- A removable pan catches cut meat. Its flat floor rests on a drainer, but its front slopes up and overhangs by 140 mm. Two of these pieces, 300 mm apart, prop the slope.
- Datum: the fold where floor and slope meet. The slope rises 38 mm over the 140 mm.
- The deck below is 4.2 mm under the fold. It is flat and free only from 36 to 74 mm in front of the fold.
- Load: 3 kg of meat heaped on the slope, about 15 N on each prop.
- The prop leaves with the pan, is washed daily, and must not scratch the deck.
- The pan is 1 mm stainless 304.
- 600 a year.

Without a prop, meat on the slope turns the pan about its fold. The prop should therefore stand as far forward as the flat deck allows.

I place it from 38 to 68 mm in front of the fold, inside the free strip. Its foot is level and its top follows the slope. The height is 4.2 + 38 × 38/140 = 14.5 mm at the rear and 4.2 + 68 × 38/140 = 22.7 mm at the front. Meat spread over the slope has its centre about 70 mm out, practically above the front end.

With 15 N to carry, 1.5 mm sheet standing on edge is ample. The laser cuts its outline, and no bend is needed. It is 304, like the pan, and is welded to it, so that it can't be lost in the sink. The two lower corners are rounded by 2 mm to slide forward and back over the deck.

The laser leaves the two long edges of the foot sharp. Like that they would scratch the deck when the pan is pushed sideways, and could cut a hand at the sink. Both are therefore rounded by 0.5 mm and polished, and the rounding runs on round the lower corners and up both ends. Between the two the foot keeps a flat 0.5 mm wide. The other free edges are deburred.

The model, in FreeCAD:

```python
"""Pan rib, one of the two props.

y runs rearward from the pan's front edge, so that the fold lies at y = 140; z runs up from the deck.
"""

import FreeCAD as App
import Part
from FreeCAD import Vector

THIN, COVER, SKIN = 1, 1.2, 1.5
GASKET = (2, 3)  # closed-cell foam, squeezed and free
DECK = 172
BATH_RIM_Z = DECK + GASKET[0]
BATH_TOP = BATH_RIM_Z + COVER
PAN_Y = (140, 303)
PAN_RIM_Y = (0, 355)
PAN_RISE = 38
PAN_RIB_Y = (72, 102)
PAN_RIB_EDGE = 0.5  # rounded and polished, to spare the deck and the hands


def foot_edges(shape):
    return [e for e in shape.Edges if abs(e.CenterOfMass.z) < 1e-4]


near, far = ((y, (PAN_Y[0] - y) * PAN_RISE / (PAN_Y[0] - PAN_RIM_Y[0]) + BATH_TOP + THIN - DECK) for y in PAN_RIB_Y)

# stands on the deck under the pan's front slope, so that the pan doesn't tip
points = [Vector(-SKIN / 2, y, z) for y, z in ((near[0], 0), (far[0], 0), far, near)]
rib = Part.Face(Part.makePolygon(points + points[:1])).extrude(Vector(SKIN, 0, 0))
rib = rib.makeFillet(2, [e for e in foot_edges(rib) if e.Length < SKIN + 0.01])
# the foot's long edges; it runs on round the corners and up both ends
rib = rib.makeFillet(PAN_RIB_EDGE, [e for e in foot_edges(rib) if e.Length > SKIN + 0.01])

result = rib
Part.show(result)
```
